Connect one lower pole of a 690 V breaker to the busbar behind and below it. It carries 1,340 A all day and 18 kA for 1 s in a fault. Keep the plain section under 2 A/mm²; the cabinet is warm.

Datum: midway between the two bolts, on the underside of the breaker's pad; x across, y to the rear, z up.

- Pad: 60 mm wide, y = −33 to 22, silver-plated; two M12 bolts at x = ±15.
- Busbar: copper, 80 mm high, centred at z = −251, its rear face at y = 52. Two M12 bolts sit at (−20, −20) and (20, 20) in x and z from its centre.
- The next pole's bar comes within 55 mm of your centre line on the +x side. Another phase starts 40 mm behind the busbar's rear face, at z = −311 and below. Keep 14 mm of air to both.

Yearly need: 300.

Width is capped by the next pole's bar: 55 − 14 = 41 mm from the centre line. I take 80 mm, centred, which matches the busbar and leaves 15 mm of air. At 10 mm thick the section is 800 mm², or 1.7 A/mm².

One right-angle bend does it. The upper leg lies flat under the pad, and the lower one drops behind the busbar and laps its full 80 mm of height. It ends at z = −291, 20 mm above the next phase.

Copper ETP is laser-cut with its holes and then folded to an inside radius of 12 mm, a little over the thickness. The upper leg stays flat to y = 40, well past the pad's edge at 22.

All holes are 13.5 mm for M12. The two under the pad sit side by side and leave 530 mm², so the current there is briefly 2.5 A/mm². At the busbar they are diagonal and cost less section.

The model, in FreeCAD:

```python
"""Bus riser L1."""

import math

import FreeCAD as App
import Part
from FreeCAD import Vector

BACK = Vector(0, 1, 0)
DOWN = Vector(0, 0, -1)


def row(count, pitch, middle=0):
    return [middle + (k - (count - 1) / 2) * pitch for k in range(count)]


CLEAR = {4: 4.5, 5: 5.5, 6: 6.6, 8: 9, 10: 11, 12: 13.5, 14: 15.5, 16: 17.5}
BAR_W = 80
BAR_T = 10
LAP = [(u, v) for u in row(2, 40) for v in row(2, 40)]  # bar end 80, DIN 43673
BUSBARS = [(400, 930), (450, 830), (500, 730)]  # front face and middle of L1, L2, L3
MAIN_PAD_Z = (1181, 1293)
MAIN_PAD_Y = 358
MAIN_PAD_HOLES = row(2, 30)


def drill(shape, d, points, way, depth):
    return shape.cut([Part.makeCylinder(d / 2, depth, p, way) for p in points])


k = 0

y, z = BUSBARS[k][0] + BAR_T - MAIN_PAD_Y, BUSBARS[k][1] - MAIN_PAD_Z[0]
x = -BAR_W / 2
end = z - BAR_W / 2
inner = 12
outer = inner + BAR_T
bend_y, bend_z = y - inner, -BAR_T - inner


def bend(radius):
    """A quarter circle about the bend's centre, from the flat top to the upright."""
    s = radius * math.sqrt(0.5)
    return Part.Arc(
        Vector(x, bend_y, bend_z + radius),
        Vector(x, bend_y + s, bend_z + s),
        Vector(x, bend_y + radius, bend_z),
    ).toShape()


profile = Part.Wire([
    Part.makeLine(Vector(x, -22, 0), Vector(x, bend_y, 0)),
    bend(outer),
    Part.makeLine(Vector(x, y + BAR_T, bend_z), Vector(x, y + BAR_T, end)),
    Part.makeLine(Vector(x, y + BAR_T, end), Vector(x, y, end)),
    Part.makeLine(Vector(x, y, end), Vector(x, y, bend_z)),
    bend(inner),
    Part.makeLine(Vector(x, bend_y, -BAR_T), Vector(x, -22, -BAR_T)),
    Part.makeLine(Vector(x, -22, -BAR_T), Vector(x, -22, 0)),
])
part = Part.Face(profile).extrude(Vector(BAR_W, 0, 0))
part = drill(part, CLEAR[12], [Vector(u, 0, 0) for u in MAIN_PAD_HOLES], DOWN, BAR_T)
part = drill(part, CLEAR[12], [Vector(u, y, z + v) for u, v in LAP[::3]], BACK, BAR_T)

result = part
Part.show(result)
```
